At a robot's wrist this part holds the tool flange's bearing and closes the gear room. In y, z from the tool axis, the body's outline is the tangent line round (58, ±29, r 28), (0, ±10, r 50) and (−44, ±36, r 22). The body has M5 threads at (66, ±42) and (−52, ±42), and 5 mm pins standing out 12 mm at (77, 24) and (−57, −24). The bearing, 70 × 100 × 13, starts 3 mm ahead of the joint. A clamp ring enters 5 mm deep in front of it, with eight screws on a 109 mm circle. The flange's gear meshes with a pinion in the body at y = 55, and the centre distance must be adjustable by 0.2 mm either way. Tooth forces reach 1.7 kN along z and 0.6 kN along y; the tool adds 31 N m of tilt. The joint must be watertight. To set the tool axis's zero, a 6 mm pin goes through a gauge on the flange into the front of this part at (72, 0). Demand: 400 a year.

The cap is a flat block with precise bores, so it is milled from 6061-T6 plate. Its thickness is the sum of what it holds: 3 mm of lip, 13 of bearing and 5 of clamp ring, 21 mm in all. The 91 mm bore in the lip leaves a 4.5 mm shoulder behind the bearing's outer ring.

The gear mesh is set by sliding the whole cap. The two pins stand in slots that are close-fitting along z and 0.6 mm longer along y, so they take the 1.7 kN directly. An M4 set screw from each side bears on a pin and moves the cap. The 5.5 mm holes round the M5 screws allow 0.25 mm either way, and tightening them then locks the setting.

An O-ring groove in the back runs round both the bearing and the pinion, so the joint seals in any position. The screw heads are sunk 5 mm, and the front has a 6 mm reamed hole.

The part in build123d (millimetres):

```python
"""Wrist cap. x runs forward along the tool axis from the wrist's bending axis: the joint is at x = 80, the front at x = 101."""

from math import acos, atan2, cos, hypot, pi, radians, sin
from typing import NamedTuple
from build123d import *

X, Y, Z = Vector(1, 0, 0), Vector(0, 1, 0), Vector(0, 0, 1)
LEAD = 0.5  # chamfer on spigots, bores and shaft ends
ZERO_PIN = 6  # at an axis's zero this pin passes through a reamed hole in one link into one in the next
TIGHT = 0.03  # the bearing's outer ring is a third of this over its seat
O_GROOVE = (2.9, 1.6)
PITCH = {3: 0.5, 4: 0.7, 5: 0.8, 6: 1, 8: 1.25, 10: 1.5, 12: 1.75, 14: 2, 16: 1.5, 20: 1.5, 24: 1.5}
TAP_DRILL = {3: 2.5, 4: 3.3, 5: 4.2, 6: 5, 8: 6.8, 10: 8.5, 12: 10.2, 14: 12, 16: 14.5, 20: 18.5, 24: 22.5}
CLEAR = {3: 3.4, 4: 4.5, 5: 5.5, 6: 6.6, 8: 9, 10: 11, 12: 13.5, 14: 15.5, 16: 18}


def polar(r, angle, x=0, y=0):
    return x + r * cos(radians(angle)), y + r * sin(radians(angle))


def circle_of(pcd, count, start=0):
    return [polar(pcd / 2, start + 360 * k / count) for k in range(count)]


def inset(circles, by):
    return [(x, y, r - by) for x, y, r in circles]


class Gear(NamedTuple):
    module: float
    teeth: int
    shift: float = 0
    thinner: float = 0.08  # its half of the backlash

    @property
    def tip(self):
        return self.module * (self.teeth + 2 + 2 * self.shift)


J6_GEAR, J6_PINION = Gear(1.25, 75, -0.4, 0.025), Gear(1.25, 13, 0.4, 0.025)
J5_OUTPUT_Y = -51
HEAD_JOINT = 80
CAP_END = 101
HEAD = [(58, -29, 28), (58, 29, 28), (0, 10, 50), (-44, 36, 22), (-44, -36, 22), (0, -10, 50)]  # y, z
HEAD_NEAR = HEAD[3][0] - HEAD[3][2]
WRIST_Y = (J5_OUTPUT_Y - 2, 86)
HEAD_SCREWS = [(66, -42), (66, 42), (-52, 42), (-52, -42)]
HEAD_PINS, HEAD_PIN, HEAD_PIN_IN, MESH_TRAVEL, MESH_SCREW_X = [(77, 24), (-57, -24)], (5, 20), 8, 0.6, 87
J6_CENTRES = J6_GEAR.module * (J6_GEAR.teeth + J6_PINION.teeth) / 2
HEAD_SEAL = [(0, 0, 54), (J6_CENTRES, 0, 23.5)]
BEARING_CLAMP_SCREWS = circle_of(109, 8, 22.5)
J6_ZERO = (72, 0)  # its pin goes through a gauge that sits on the tool's pilot and pin
J6_BEARING = (70, 100, 13)
J6_BEARING_X = 83


def across(way):
    """The two axes in which spots are given on a face that looks along way."""
    return (Y, Z) if way.X else (X, Z) if way.Y else (X, Y)


def spot(way, level, at=(0, 0)):
    u, v = across(way)
    return u * at[0] + v * at[1] + Vector(abs(way.X), abs(way.Y), abs(way.Z)) * level


def looking(way, level=0, at=(0, 0)):
    return Location(Plane(spot(way, level, at), across(way)[0], way))


def tangents(circles):
    """For each circle: where the outline comes on, its middle, and where it goes off."""
    turns = [atan2(y1 - y0, x1 - x0) - acos((r0 - r1) / hypot(x1 - x0, y1 - y0)) for (x0, y0, r0), (x1, y1, r1) in zip(circles, circles[1:] + circles[:1])]
    arcs = []
    for (x, y, r), on, off in zip(circles, turns[-1:] + turns, turns):
        sweep = (off - on) % (2 * pi) - (2 * pi if r < 0 else 0)
        arcs.append([(x + r * cos(a), y + r * sin(a)) for a in (on, on + sweep / 2, off)])
    return arcs


def outline(circles):
    if len(circles) == 1:
        return Face(Wire.make_circle(circles[0][2])).translate(circles[0][:2])
    arcs = tangents(circles)
    return Face(Wire([e for arc, after in zip(arcs, arcs[1:] + arcs[:1]) for e in (Edge.make_three_point_arc(*arc), Edge.make_line(arc[2], after[0]))]))


def polygon(points):
    return Face(Wire.make_polygon(points))


def prism(sketch, way, start, end):
    """The sketch, drawn in the axes across way, from one level to another."""
    sketch = outline(sketch) if isinstance(sketch, list) else sketch
    return Solid.extrude(Plane(spot(way, start), across(way)[0], across(way)[0].cross(across(way)[1])) * sketch, spot(way, end - start))


def round_body(points, way=Z, at=(0, 0)):
    """The section (radius, level), turned about the axis through at."""
    return Solid.revolve(polygon([spot(way, level, (at[0] + r, at[1])) for r, level in points]), 360, Axis(spot(way, 0, at), way))


class Seat(NamedTuple):
    """A round face or bore, cut from level down to depth; over: metal that stands above level; cored: the hole that is there before."""
    name: str
    way: Vector
    level: float
    at: tuple
    d: float
    depth: float = 0
    over: float = 0
    cored: float = 0
    fit: bool = False

    def cutters(self):
        r, hole = self.d / 2, 0 if self.depth else self.cored / 2
        mouth = [(r, -LEAD), (r + LEAD, 0), (r + LEAD, 0.5)] if self.fit else [(r, self.over + 0.5)]
        return [looking(self.way, self.level, self.at) * round_body([(hole, -self.depth), (r, -self.depth), *mouth, (hole, mouth[-1][1])])]


class Holes(NamedTuple):
    """Holes from level down to depth. kind: drill, flat (a counterbore), tap or ream; fine: the pitch of a fine thread."""
    name: str
    way: Vector
    level: float
    spots: list
    d: float
    depth: float
    kind: str = "drill"
    over: float = 0
    fine: float = 0

    @property
    def pitch(self):
        return self.fine or PITCH.get(self.d, 0)

    @property
    def drill(self):
        """Diameter and depth of the drilled hole."""
        return {"tap": (self.d - self.fine if self.fine else TAP_DRILL.get(self.d), self.depth + 2 * self.pitch), "ream": (round(self.d - (0.2 if self.d < 13 else 0.5), 1), self.depth + 1)}.get(self.kind, (self.d, self.depth))

    def places(self, lift=0):
        return [looking(self.way, self.level + lift * sum(self.way), at) for at in self.spots]

    def cutters(self):
        d, deep = self.drill
        line = [(0, self.over + 0.5), (self.d / 2, self.over + 0.5), (self.d / 2, -self.depth)]
        line += [(d / 2, -self.depth), (d / 2, -deep)] * (deep > self.depth) + [(0, -deep - 0.3 * d * (self.kind != "flat"))]
        return [place * round_body(line) for place in self.places()]

    def threads(self):
        return [{"male": False, "d": self.d, "pitch": self.pitch, "from": list(p.position), "to": list(p.position - self.way * self.depth)} for p in self.places()]


class Slots(NamedTuple):
    """Slots d wide through the spots, long between their end centres along the first axis, or upright along the second."""
    name: str
    way: Vector
    level: float
    spots: list
    d: float
    long: float
    depth: float
    upright: bool = False

    def cutters(self):
        out, (du, dv) = sum(self.way), polar(self.long / 2, 90 * self.upright)
        return [prism([(u - du, v - dv, self.d / 2), (u + du, v + dv, self.d / 2)], self.way, self.level + out, self.level - out * self.depth) for u, v in self.spots]


class Track(NamedTuple):
    """An O-ring groove in a face, d wide, along an outline."""
    name: str
    way: Vector
    level: float
    circles: list
    d: float
    depth: float

    def cutters(self):
        out, band = sum(self.way), Face(outline(inset(self.circles, -self.d / 2)).outer_wire(), [outline(inset(self.circles, self.d / 2)).outer_wire()])
        return [prism(band, self.way, self.level + out, self.level - out * self.depth)]


def machine(cuts):
    """Takes the features off the piece that is being built."""
    for cut in cuts.values() if isinstance(cuts, dict) else cuts:
        add(cut.cutters(), mode=Mode.SUBTRACT)


def named(*cuts):
    return {cut.name: cut for cut in cuts}


WRIST_CAP_CUTS = named(
    Track("O-ring groove", -X, HEAD_JOINT, HEAD_SEAL, 3.175, O_GROOVE[1]),
    Slots("pin slots", -X, HEAD_JOINT, HEAD_PINS, HEAD_PIN[0] + 0.02, MESH_TRAVEL, HEAD_PIN[1] - HEAD_PIN_IN + 0.5),
    Seat("bearing lip", -X, HEAD_JOINT, (0, 0), 91, CAP_END - HEAD_JOINT + 0.3),
    Holes("screws", -X, HEAD_JOINT, HEAD_SCREWS, CLEAR[5], CAP_END - HEAD_JOINT + 0.2),
    Seat("bearing seat", X, CAP_END, (0, 0), J6_BEARING[1] - TIGHT / 3, CAP_END - J6_BEARING_X, cored=91, fit=True),
    Holes("screw heads", X, CAP_END, HEAD_SCREWS, 9.5, 5, "flat"),
    Holes("clamp screws", X, CAP_END, BEARING_CLAMP_SCREWS, 4, 9, "tap"),
    Holes("J6 zero", X, CAP_END, [J6_ZERO], ZERO_PIN, 10, "ream"),
    Holes("far mesh screw", Y, WRIST_Y[1], [(MESH_SCREW_X, HEAD_PINS[0][1])], 4, 8, "tap"),
    Holes("near mesh screw", -Y, HEAD_NEAR, [(MESH_SCREW_X, HEAD_PINS[1][1])], 4, 8, "tap"),
)

with BuildPart() as cap:
    with BuildSketch(Plane.YZ.offset(HEAD_JOINT)):
        add(outline(HEAD))
    extrude(amount=CAP_END - HEAD_JOINT)
    machine(WRIST_CAP_CUTS)

result = cap.part
```
